This insulator brings -7.7 kV at most through the wall of a vacuum pump. Zero is the inner floor of the earthed metal cup that carries it; plus points into the vacuum.

- Earthed cup: 10.1 mm bore from -3 to 0, 12.9 mm above its floor. The insulator must rest on this floor until it is joined.
- Live cup: 7.1 mm bore from 13 to 16, closed over the end at 16.
- Live rod: 3 mm thick, with a shoulder at -11 that needs a support, then a 2 mm pin to -18.
- The plug's socket needs a 4 mm bore round the pin, down to -13.
- Earthed metal on the air side: 12 mm bore to -14.5, then a 10.4 mm bore to its mouth at -32.
- Both cups need leak-tight joints. Air reaches the rod as far as the live cup.
- It is baked at 350 °C with 1e-11 mbar on one side.
- 1,500 a year.

Alumina insulates, holds vacuum and bears the bake. The piece is pressed, turned while green and fired; only the two braze seats are ground, then metallised.

Most of it is a 7 mm tube, 48 mm long. Under the earthed cup it thickens to a 10 mm band, because the field is highest there: 7.7 / (1.6 x ln(5/1.6)) = 4.2 kV/mm. At 7 mm it would be 6.1 kV/mm. An 11.5 mm shoulder above the band rests on the cup's floor during brazing.

The rod has 0.1 mm of air round it in its 3.2 mm bore. I metallise this bore up to the live cup, so the skin is at the rod's potential and the air sees no field.

A 2 mm web carries the rod's shoulder and lets the pin through. The pin ends 14 mm inside the 4 mm plug bore, out of a finger's reach. On the vacuum side, 11.5 mm of bare tube separates the shoulder from the live cup.

CAD program (build123d, mm):

```python
"""Feedthrough insulator. z = 0 is its air-side end and +z points into the vacuum; the brief's zero lies at z = 32."""

from build123d import *

EDGE = 0.3
CERAMIC_D, CERAMIC_BORE = 7, 4
CERAMIC_L, BAND_D, BAND_AT, BAND_L = 48, 10, 27, 5
SHOULDER_D, SHOULDER_L = 11.5, 1.5  # rests on the earthed cup's floor in the furnace
WEB_AT, WEB_T, ROD_PLAY = 19, 2, 0.2  # the rod's shoulder rests on the web, and the bore guides it
ROD_D = 3
PIN_D = 2


def barrel(d, z0, z1, mode=Mode.ADD):
    with Locations((0, 0, (z0 + z1) / 2)):
        Cylinder(d / 2, abs(z1 - z0), mode=mode)


def bore(d, z0, z1):
    barrel(d, z0, z1, Mode.SUBTRACT)


with BuildPart() as p:
    barrel(CERAMIC_D, 0, CERAMIC_L)
    chamfer(p.edges().filter_by(GeomType.CIRCLE), EDGE)
    barrel(BAND_D, BAND_AT, BAND_AT + BAND_L)
    barrel(SHOULDER_D, BAND_AT + BAND_L, BAND_AT + BAND_L + SHOULDER_L)
    bore(CERAMIC_BORE, 0, WEB_AT)
    # web and rod bore are metallised up to the live cup: at the rod's potential, they leave no field in the air round it
    Hole((PIN_D + ROD_PLAY) / 2)
    bore(ROD_D + ROD_PLAY, WEB_AT + WEB_T, CERAMIC_L)

result = p.part
```
